- Joins the centre of a tube bender's fixed wheel to the pivot of its moving shoe, 62 mm away. It lies flat behind both.
- Datum: its front face, which wheel and shoe rub on.
- Each joint has a pin with a 10.4 mm shank that steps down to a 6.4 mm tail, with 0.3 mm radius in the step. The pin must stand firmly in this part, for it has no other support.
- Each pin's tail is riveted over behind this part. DIN 137 B 10 wave washers under the pin's head pull it forward: two on the wheel, with 1.8 kN together, and one on the shoe, with 0.9 kN.
- Pin load: 1.35 kN along the line of the pins, acting 10 mm in front of the face.
- A lug on the shoe's back reaches 7 mm behind the face. It bears on this part's edge 10 mm from the centre line and 15 mm from the shoe's pivot, with about 0.8 kN.
- Damp vans, greased joints.
- 8,000 a year, at low tooling cost.

With a pin at each end held on one side only, this piece needs thickness more than outline. It is a 10 mm bar of S355 with round ends, 20 mm wide so that its edge meets the lug. Laser cutting from plate needs no press tool at this volume.

Each pin's full shank stands 7 mm deep in a 10.4 mm seat. The load's tilt presses on the seat with about 230 MPa at its ends, below the steel's 355 MPa yield. Under the seat 3 mm remain, with a 6.5 mm hole for the tail. The washers' pull shears this floor with under 20 MPa. A 0.3 mm chamfer at the hole's mouth clears the radius in the pin's step.

The weakest section runs through a seat. The load, about 15 mm off its centroid, gives some 130 MPa there. Both seats are drilled and bored in one set-up, which keeps them parallel and 62 mm apart. The bar is then tumbled and zinc plated, which makes the pins' fit tight.

The model, in CadQuery:

```python
"""Link. Its front face, the datum, is at z = LINK_T, and its back at z = 0."""

import cadquery as cq

PIVOT_SPAN = 62
PIVOT_D = 10.5  # the bore of a DIN 137 B 10 washer
LINK_W, LINK_T, LINK_HOLE, LINK_SINK = 20, 10, 6.5, 0.3
PIN_DEEP = 7  # each pin's full shank stands so deep in the link, size for size, and is tight once plated
SHANK_D = PIVOT_D - 0.1

result = (
    cq.Workplane("XY")
    .slot2D(PIVOT_SPAN + LINK_W, LINK_W, 90)
    .extrude(LINK_T)
    .faces(">Z")
    .workplane()
    .rarray(1, PIVOT_SPAN, 1, 2)
    .hole(SHANK_D, PIN_DEEP)
    .faces(">Z")
    .workplane(offset=-PIN_DEEP)
    .rarray(1, PIVOT_SPAN, 1, 2)
    .cskHole(LINK_HOLE, LINK_HOLE + 2 * LINK_SINK, 90)
)
```
